- Five flexible leads loop round a robot's turning forearm. One clamp holds them at the fixed end, an identical one at the moving end.
- Lead diameters in their row: 6, 6, 5, 5 and 4.5 mm.
- Both floors are convex, with a radius of 86 mm; the leads run round the curve.
- Datum: an M4 thread square to the floor. A wall beside the first 6 mm lead stands 16 mm from it at the fixed end and slightly farther at the moving end. On the other side there is 21 mm of room.
- Height above the floor, screw head included: 15.5 mm.
- Along the leads, an opening of 16 mm is free.
- The leads must not creep or be crushed. They pull with a few newtons as the axis swings at up to 430°/s.
- Under a cover that isn't sealed; 800 a year.

One screw must hold five leads of three sizes, each with its own squeeze. I give every lead its own groove and let a solid post take the screw's force.

The post stands on the floor between the 6 mm leads and the smaller ones. Midway along the clamp, each groove's roof is 0.5 mm lower than its lead, so tightening squeezes every lead by 0.5 mm there and no more. The roofs are straight and the floor falls away by 0.3 mm toward the clamp's ends, where 0.2 mm of squeeze is left. The post is 6.6 mm wide with a 4.5 mm hole. That leaves only about 1 mm beside the hole, but the post is 14 mm long. The screw is tightened to 0.5 N m only: about 620 N, or 21 MPa under a 7.6 mm head. The 3 N m usual for M4 in steel would press with over 120 MPa and crush the PA12.

The underside is hollowed to 86 mm and fits both floors. The end next to the wall is left open, since the wall closes it; the far end has a wall of its own. The body is 36 mm long and 10 mm high, which leaves room for a button head.

Printed PA12 gives these rounded grooves without a mould.

CAD program (CadQuery, mm):

```python
"""Lead clamp."""

import cadquery as cq

CLEARANCE = {3: 3.4, 4: 4.5, 5: 5.5, 6: 6.6, 8: 9, 10: 11, 16: 18, 20: 22}


def side_by_side(diameters, gap):
    """The middles of leads that lie in a row, from the row's edge."""
    return [sum(diameters[:n]) + n * gap + d / 2 for n, d in enumerate(diameters)]


EARTH_D = 4.5
NOSE_R = 86
FLEX_D = (6, 6, 5, 5, EARTH_D)  # two power leads, two resolver leads and the earth wire
LOOP_LANES = side_by_side(FLEX_D, 0.2)
LOOP_WALL = 2
LEAD_CLAMP = (14, 10)
CLAMP_POST = 6.8
CLAMP_SQUEEZE = 0.5
POST_AT = 2 * LOOP_LANES[1] - LOOP_LANES[0] - FLEX_D[0] / 2 + CLAMP_POST / 2
CLAMP_LANES = [u + CLAMP_POST * (n > 1) - POST_AT for n, u in enumerate(LOOP_LANES)]


def make_lead_clamp():
    """The screw draws its post down on the floor, and each groove then squeezes its lead."""
    wide, high = LEAD_CLAMP
    length = POST_AT + CLAMP_LANES[-1] + FLEX_D[-1] / 2 + LOOP_WALL
    clamp = (
        cq.Workplane("XZ")
        .center(-POST_AT, -1)
        .rect(length, high + 1, centered=False)
        .extrude(wide / 2, both=True)
    )
    for u, d in zip(CLAMP_LANES, FLEX_D):
        groove = cq.Workplane("XZ").center(u, d / 2 - CLAMP_SQUEEZE).circle(d / 2).extrude(wide, both=True)
        mouth = cq.Workplane("XZ").center(u, d - 1.5 - high / 2).rect(d + 0.4, high).extrude(wide, both=True)
        clamp = clamp.cut(groove).cut(mouth)

    nose = cq.Workplane("YZ", origin=(-30, 0, -NOSE_R)).circle(NOSE_R).extrude(60)
    screw_hole = cq.Workplane("XY").workplane(offset=-1).circle(CLEARANCE[4] / 2).extrude(high + 2)
    return clamp.cut(nose).cut(screw_hole)


result = make_lead_clamp()
```
